This shaft carries the drive's motion through the wall of a gas-filled breaker pole. The bearing's outer face is the datum, and inward is positive.

- Two lip seals for a 16 mm shaft, 30 mm outside, fill 0 to 14 mm. A bronze bore of 16 mm follows, to 58 mm.
- Inside, a crank 6.35 mm thick sits at 59.5 to 65.9 mm. Its bore is 16.1 mm with two flats 13.1 mm apart.
- Outside, a crank 6.35 mm thick with a 16 mm bore sits at -17.6 to -24 mm. A steel sheet stands at -27 mm.
- It swings 90° in about 45 ms. The shaft must bear the drive's full 118 J spread over that swing: 118 / 1.57 = 75 N m. A pole that drags all the way takes about half of this on average, as the opening spring takes 60 J. A pole that jams takes more than 75 N m.
- SF6 at 2 bar gauge inside, sealed for life.
- The shaft is put in from outside, after the seals.
- Needed: 1,800 a year.

The seals decide the surface. The running length is hardened and ground to 15.95 mm, so the lips do not wear a track, and it has 0.05 mm play in the bronze. C45 hardens well enough for this and can be welded to the outer crank if preheated. Zinc is kept off the whole hardened length, as plating can make steel this hard brittle.

Since the shaft enters from outside, nothing inward of the seals exceeds that diameter. Two flats 13 mm apart drive the inner crank. Taken as an ellipse, that section sees 16 × 75,000 / (π × 13² × 15.95) = 142 MPa. Even unhardened, C45 of this size holds 305 / 1.73 = 176 MPa in shear, or 93 N m. A pole that jams can exceed this and twist its shaft for good; the pole must then be replaced.

The faces of the flats are too soft if only the running length is hardened. Each flat bears on half its width, 4.62 mm, with up to 3 × 75,000 / (2 × 4.62² × 6.35) = 830 MPa, while a crank of S355 yields at 355 MPa and soft C45 at 305 MPa. So the shaft is induction hardened from the collar to its inner end, after the flats are milled and the clip groove is turned; at about 55 HRC its faces yield well above 830 MPa. The inner crank's designer is asked for 42CrMo4 at 40 HRC, which yields at about 1,100 MPa. It should be blackened, as zinc plating can make steel of this hardness brittle.

A clip groove, 12 mm in diameter, lies beyond the crank, where no torque passes. The clip keeps the crank on the flats. The gas pushes the shaft out with 0.2 MPa × 200 mm² = 40 N, which the clip holds only until the pole is on its sheet: the crank is 1.5 mm from the bronze, but the shaft's end only 0.3 mm from the sheet, which then takes the push. The rubbing costs about 0.04 N m.

Outside, a 32 mm collar fills the space between bearing and outer crank. It squares the crank for welding and covers the 30 mm seals. The shaft ends 0.3 mm short of the sheet.

The part in FreeCAD (millimetres):

```python
"""Pole shaft. Hardened from the collar to its inner end, and ground where it runs; a sleeve over its flats takes it through the seals.

Drawn along z from the pole's middle: the bearing's outer face lies at z = -110, and inward is +z.
"""

import FreeCAD as App
import Part
from FreeCAD import Vector

PLATE = 3.04
CRANK = 6.35
POLE_X = 550
FRAME_X = 410
FOOT_U = FRAME_X + PLATE - POLE_X
ROD_U = -40
POLE_SHAFT_D = 16
POLE_BOSS_U = -110


def turned(points):
    """Revolves a profile in the YZ plane about z."""
    face = Part.Face(Part.makePolygon(points + points[:1]))
    return face.revolve(Vector(0, 0, 0), Vector(0, 0, 1), 360)


def stepped(start, *steps, bore=0):
    """Profile of a shaft: each step is a diameter and the height where it ends."""
    points, z = [(bore / 2, start)], start
    for d, end in steps:
        points += [(d / 2, z), (d / 2, end)]
        z = end
    return points + [(bore / 2, z)]


def lathed(profile, lead=0.5):
    """A turned piece, with a lead-in on each square outer edge that has room for one."""
    corners, points = [Vector(0, r, z) for r, z in profile], []
    for before, p, ahead in zip(corners[-1:] + corners, corners, corners[1:] + corners[:1]):
        come, go = p - before, ahead - p
        sharp = p.y > 0 and come.dot(go) == 0 and come.cross(go).x > 0 and min(come.Length, go.Length) > 2.9 * lead
        points += [p - come * (lead / come.Length), p + go * (lead / go.Length)] if sharp else [p]
    return turned(points)


def mill_flats(shape, flats, zs, reach=25):
    depth = reach - flats / 2
    for y in (-reach, flats / 2):
        shape = shape.cut(Part.makeBox(2 * reach, depth, zs[1] - zs[0], Vector(-reach, y, zs[0])))
    return shape.removeSplitter()


TAIL_FLATS = 13
OUTER_CRANK_X = FRAME_X + 6
INNER_CRANK_U = ROD_U - 10.5
stock = 0

crank, groove = OUTER_CRANK_X + CRANK - POLE_X, INNER_CRANK_U + CRANK
shaft = lathed(stepped(
    FOOT_U + 0.3,
    (POLE_SHAFT_D - 0.2, crank),
    (32, POLE_BOSS_U - 0.2),
    (POLE_SHAFT_D - 0.05 + stock, groove),
    (12, groove + 1.35),
    (POLE_SHAFT_D - 0.05 + stock, groove + 3.5),
))
shaft = mill_flats(shaft, TAIL_FLATS, (INNER_CRANK_U, 0))  # before hardening; the inner crank must be 42CrMo4 at 40 HRC

result = shaft
Part.show(result)
```
